- One bracket design is to carry an inductive sensor at three places on a moulding robot.
- Sensor: M8 x 1, 40 mm long with 32 mm of thread, held by two nuts 13 mm across flats. It switches at 3 mm and is set 2 mm from its flag.
- Each mounting face has two M4 threads 16 mm apart. The sensor's axis runs 30 mm above that face, square to the line through the threads and midway between them.
- At two places the flag passes 44 mm from that line. At the third it passes 8 mm from it on the same side, and the sensor looks the opposite way.
- The sensor weighs 12 g; the fastest axis accelerates at 15 m/s².
- 450 a year, in dusty air.

A plain angle can serve all three places, because the sensor can be put through its upright from either side and its long thread makes up the difference in reach.

The upright's back stands 24 mm from the screw line. At two places the sensor's face comes 18 mm out behind it; at the third it stands 14 mm ahead of that back. Both lie within the 32 mm thread with room for two nuts.

The load is negligible, so 3 mm DC01 is chosen for a firm clamp under the nuts. It is laser-cut, bent once with a 3 mm inside radius, and zinc-plated. The angle is 32 mm wide, with a 32 mm foot and a 40 mm upright. An 8.5 mm hole takes the sensor, and two 4.5 mm holes take the screws.

CAD program (build123d, mm):

```python
"""Sensor bracket. The origin lies on the mounting face at the upright's back, midway between the screws; the screw line is at x = 24."""

from functools import cache
from build123d import *

SENSOR_H = 30
SENSOR_BRACKET_T = 3
CLEAR = {3: 3.4, 4: 4.5, 5: 5.5, 6: 6.6, 8: 9, 10: 11}
X, Y, Z = Vector(1, 0, 0), Vector(0, 1, 0), Vector(0, 0, 1)


def at(x=0, y=0, z=0, up=Z, across=None):
    """A place whose z axis is up and whose x axis is across."""
    return Plane((x, y, z), (Y if abs(up.X) > 0.5 else X) if across is None else across, up).location


SENSOR_BRACKET_HOLES, SENSOR_SEAT = [Pos(24, s * 8, 0) for s in (-1, 1)], at(0, 0, SENSOR_H, -X)
CUT = Mode.SUBTRACT


def disc(d, z0, z1, mode=Mode.ADD):
    with Locations((0, 0, (z0 + z1) / 2)):
        Cylinder(d / 2, abs(z1 - z0), mode=mode)


def outline(points, plane=Plane.XY):
    """A sketch through corners (u, v), or (u, v, radius) where they are rounded."""
    turn = sum(a[0] * b[1] - b[0] * a[1] for a, b in zip(points, points[1:] + points[:1]))
    with BuildSketch() as sketch:
        Polygon(*[p[:2] for p in (points if turn > 0 else points[::-1])], align=None)
        for u, v, radius in (p for p in points if len(p) > 2):
            fillet(sketch.vertices().sort_by_distance((u, v, 0))[0], radius)
    return plane * sketch.sketch


def prism(sketch, axis, start, end, mode=Mode.ADD):
    extrude(Pos(axis * start) * sketch, end - start, dir=axis, mode=mode)


def bent(points, t, plane):
    """The section of a bent sheet, with an inside radius of one thickness. The points follow one skin; the metal lies to their left."""
    ways = [(Vector(b) - Vector(a)).normalized() for a, b in zip(points, points[1:])]
    skin, other = [], []
    for k, p in enumerate(points):
        before, after = ways[max(k - 1, 0)], ways[min(k, len(ways) - 1)]
        turn = before.cross(after).Z
        q = Vector(p) + Z.cross(before + after) * t / (1 + before.dot(after))
        skin.append((*p, 2 * t if turn > 0 else t) if turn else p)
        other.append((q.X, q.Y, t if turn > 0 else 2 * t) if turn else (q.X, q.Y))
    return outline(skin + other[::-1], plane)


def drilled(places, d, z0, z1):
    with Locations(*places):
        disc(d, z0, z1, CUT)


@cache
def make_sensor_bracket():
    t = SENSOR_BRACKET_T
    with BuildPart() as part:
        prism(bent([(0, SENSOR_H + 10), (0, 0), (32, 0)], t, Plane.XZ), Y, -16, 16)
        drilled(SENSOR_BRACKET_HOLES, CLEAR[4], 0, t)
        drilled([SENSOR_SEAT], 8.5, -t, 0)
    return part.part


result = make_sensor_bracket()
```
